- Keeps two pivot plates apart at a rover's rocker pivot, and closes the space between them against sand.
- The plates' inner faces are 38.1 mm apart.
- Each plate holds a 20 x 47 x 14 bearing that stands 4.47 mm out of its inner face. Only the outer ring, beyond a radius of 19.2 mm, may be touched. The bearings must not creep inward.
- A fixed 20 mm axle runs through the middle.
- Below the pivot, an M6 bolt crosses the gap 40 mm from the axis, and a square tube's top lies 47 mm from it. The bolt draws the plates together.
- The part must find its own place on assembly, without screws of its own.
- Required: two a year.

This is a ring that stands between two plates, so it is turned from 6061-T6 bar and bored from both ends. Its length of 38.1 mm equals the gap, and the bolt below clamps the plates on its faces.

The bearings that stand proud are used to centre it. Each end has a recess of 47.03 mm, 4.47 mm deep, which slides over the 47 mm outer ring. The recess floor stops the bearing from creeping inward. Between the recesses the bore is 41 mm, so the floor touches only the outer ring, clear of the seal and the inner ring, and the axle passes freely.

The outside is 68 mm. That leaves a 10.5 mm wall round the recesses as a broad seat for the plates, and 3 mm to the M6 bolt. Edges are broken by 0.5 mm, so that the drum starts easily on the bearings.

CAD program (build123d, mm):

```python
"""Apex drum."""

from math import radians, sin, tan
from build123d import *

TUBE = 38.1
T10 = 9.53
EDGE = 0.5  # lead-in on turned edges, seats and reamed holes
BEARINGS = {"6000": (10, 26, 8, 15.1), "6803": (17, 26, 5, 19.9), "6903": (17, 30, 7, 21.2), "6005": (25, 47, 12, 32),
            "6204": (20, 47, 14, 28.6), "6812": (60, 78, 10, 66), "2008": (20, 36, 8, 27.2)}
DRUM_D = 68


def rounded(points):
    """A face from corners (x, y) or (x, y, radius)."""
    ends = []
    for k, (x, y, *radius) in enumerate(points):
        corner = Vector(x, y)
        back, ahead = ((Vector(points[j][:2]) - corner).normalized() for j in (k - 1, (k + 1) % len(points)))
        half = radians(back.get_angle(ahead)) / 2
        run = radius[0] / tan(half) if radius else 0
        crown = corner + (back + ahead).normalized() * (radius[0] / sin(half) - radius[0]) if radius else None
        ends.append((corner + back * run, crown, corner + ahead * run))
    edges = []
    for (start, crown, end), following in zip(ends, ends[1:] + ends[:1]):
        edges += [Edge.make_three_point_arc(start, crown, end)] if crown else []
        edges += [Edge.make_line(end, following[0])]
    face = Face(Wire(edges))
    return face if face.normal_at().Z > 0 else -face


def broken(profile):
    """A turned profile of (radius, z); a third number chamfers that corner."""
    points = []
    for k, (r, z, *size) in enumerate(profile):
        for j in (k - 1, (k + 1) % len(profile)) if size else ():
            step = (Vector(profile[j][:2]) - Vector(r, z)).normalized() * size[0]
            points.append((r + step.X, z + step.Y))
        points += [] if size else [(r, z)]
    return points


def turned(profile):
    revolve(Plane.XZ * rounded(broken(profile)), Axis.Z)


APEX_SEAT, APEX_BORE = BEARINGS["6204"][2] - T10, BEARINGS["6204"][1] / 2 + 0.015  # the drum slides onto the bearings, which stand out of the plates
APEX_DRUM = [(APEX_BORE, 0, EDGE), (DRUM_D / 2, 0, EDGE), (DRUM_D / 2, TUBE, EDGE), (APEX_BORE, TUBE, EDGE), (APEX_BORE, TUBE - APEX_SEAT), (20.5, TUBE - APEX_SEAT),
             (20.5, APEX_SEAT), (APEX_BORE, APEX_SEAT)]

with BuildPart() as drum:
    turned(APEX_DRUM)

result = drum.part
```
